- Inside a pipette's tip cone, this part keeps the piston's O-ring in place and guides the piston and its return spring.
- Datum (mm): the shoulder in the cone, heights up.
- Cone: recess 9.6 across above the shoulder; below it a ring gland, 6.6 across and 2.5 deep.
- O-ring: 3.8 x 1.5, squeezed to 1.3 between piston and gland. It must not shuttle with the stroke, nor carry the spring's load.
- Piston: 4 mm, polished steel, greased; slides up to 18.9 and is inserted from above.
- Return spring: 9 outside, 0.7 wire, about 37 long at rest; stands at height 1.5 and presses down with up to 8.4 N. It must not rub on the piston.
- Piston head: comes down to 18.4.
- It lifts out for cleaning, and meets steam at 121 °C.
- Yearly number: 50,000.

The O-ring needs a closed gland of fixed length. A 9.4 mm flange, 1.5 mm thick, seats on the cone's shoulder and takes the spring's 8.4 N there, so none of it reaches the ring. A nose 0.9 mm long dips into the gland and leaves 2.5 - 0.9 = 1.6 mm, about the width of the squeezed ring, which then cannot shuttle.

Above the flange a tube rises to 16.1 mm, 2.3 mm short of the piston head at full stroke. It stands between piston and spring and keeps them apart. Outside it measures 7.4 mm at the flange and 7.1 mm near the top, within the coil's 7.6 mm. The bore is 4.2 mm at the nose and opens slightly upward, with a lead-in at the top for the piston.

PVDF slides on polished steel and stands steam. The bush is injection moulded on one core pin, so the bore has no parting line. Nothing fastens it: the spring holds it down.

The model, in CadQuery:

```python
"""Seal bush. Closes the gland; its tube guides the piston and keeps the return spring off it.
Heights count from the nose's lower end, 0.9 mm below the cone's shoulder"""

from math import radians, tan
import cadquery as cq

DRAFT = 0.6
GATE_FLAT = 0.6
PISTON_D = 4
BUSH_D, BUSH_H, BUSH_NOSE, BUSH_FLANGE, SPIGOT_D = 9.4, 17, 0.9, 1.5, 7.1
GLAND_D = 6.6


def lean(length):
    return length * tan(radians(DRAFT))


nose, seat, bore, tube = GLAND_D / 2 - 0.1, BUSH_NOSE + BUSH_FLANGE, PISTON_D / 2 + 0.1, SPIGOT_D / 2
bush = (
    cq.Workplane("XZ")
    .polyline([
        (bore, 0),
        (nose, 0),
        (nose, BUSH_NOSE),
        (BUSH_D / 2, BUSH_NOSE),
        (BUSH_D / 2, seat),
        (tube + lean(BUSH_H - seat), seat),
        (tube, BUSH_H - 1),
        (tube - 0.3, BUSH_H),
        (bore + 0.5, BUSH_H),
        (bore + lean(BUSH_H), BUSH_H - 0.8),
    ])
    .close()
    .revolve(360, (0, 0, 0), (0, 1, 0))
)
gate = (
    cq.Workplane("YZ", origin=(BUSH_D / 2 - GATE_FLAT / 2, 0, 0))
    .rect(BUSH_D, 2 * BUSH_H)
    .extrude(GATE_FLAT)
)

result = bush.cut(gate)
```
